- Fixed hinge shaft for one jaw of a sack gripper.
- Datum: the middle between two end plates, each 6 mm thick with a 20 mm hole, 340 mm over their outer faces.
- The jaw turns on two greased bronze bushes of 20 mm bore, centred about 153 mm from the middle. The more heavily loaded one bears 1.9 kN.
- The shaft must not turn in the plates. A 4 mm thick keeper lies on one plate's outer face and grips a flat that stands 7.5 mm from the shaft's axis.
- Standard 20 mm circlips, 1.2 mm thick, hold shaft and keeper endways.
- It slides in from one side and comes out with circlip pliers.
- Cement dust; hard daily use.
- 600 a year.

Bending is mild, because each bush sits close to its plate: 1.9 kN × 14 mm is 27 N m, about 35 MPa on 20 mm. Stiffness and wear matter more, so the shaft is one plain diameter of bright C45 bar, ground along its whole length and zinc-plated.

It is 19.9 mm across. The 0.1 mm of play allows for the bushes closing slightly when they are pressed in, and the shaft still slides through both plates.

The length is 354 mm. Plates and keeper take 344 mm, and the circlip grooves are 345 mm apart inside, which leaves 1.2 mm of end play, counting each circlip's 0.1 mm of play in its groove. The grooves are 19 mm across and 1.3 mm wide, with about 3 mm of shaft beyond each.

At one end a flat is milled 7.5 mm from the axis and 9 mm long. It starts at the plate's outer face, so the plate still holds a full round. Chamfers of 1 mm lead the shaft into the bushes.

The part in CadQuery (millimetres):

```python
"""Jaw shaft, along Z with its flat at the +Z end. The origin is the shaft's own middle, which sits 2 mm toward the keeper from the middle between the end plates."""

import cadquery as cq

SHEET = 4
BUSH_RUN = 0.1
LEAD = 1
JAW_BUSH_BORE = 20
BOX_L = 340
SHAFT_L = BOX_L + SHEET + 10
CLIP_SPAN = BOX_L + SHEET + 1
CLIP_GROOVE_D = 19
CLIP_GROOVE_W = 1.3
SHAFT_FLAT = 7.5
SHAFT_FLAT_L = 9

part = (
    cq.Workplane("XY")
    .cylinder(SHAFT_L, (JAW_BUSH_BORE - BUSH_RUN) / 2)
    .edges("%CIRCLE")
    .chamfer(LEAD)
)

for z in (CLIP_SPAN / 2, -CLIP_SPAN / 2 - CLIP_GROOVE_W):
    groove = (
        cq.Workplane("XY", origin=(0, 0, z))
        .circle(JAW_BUSH_BORE)
        .circle(CLIP_GROOVE_D / 2)
        .extrude(CLIP_GROOVE_W)
    )
    part = part.cut(groove)

flat = (
    cq.Workplane("XY", origin=(0, SHAFT_FLAT + JAW_BUSH_BORE / 2, SHAFT_L / 2))
    .rect(JAW_BUSH_BORE, JAW_BUSH_BORE)
    .extrude(-SHAFT_FLAT_L)
)

result = part.cut(flat)
```
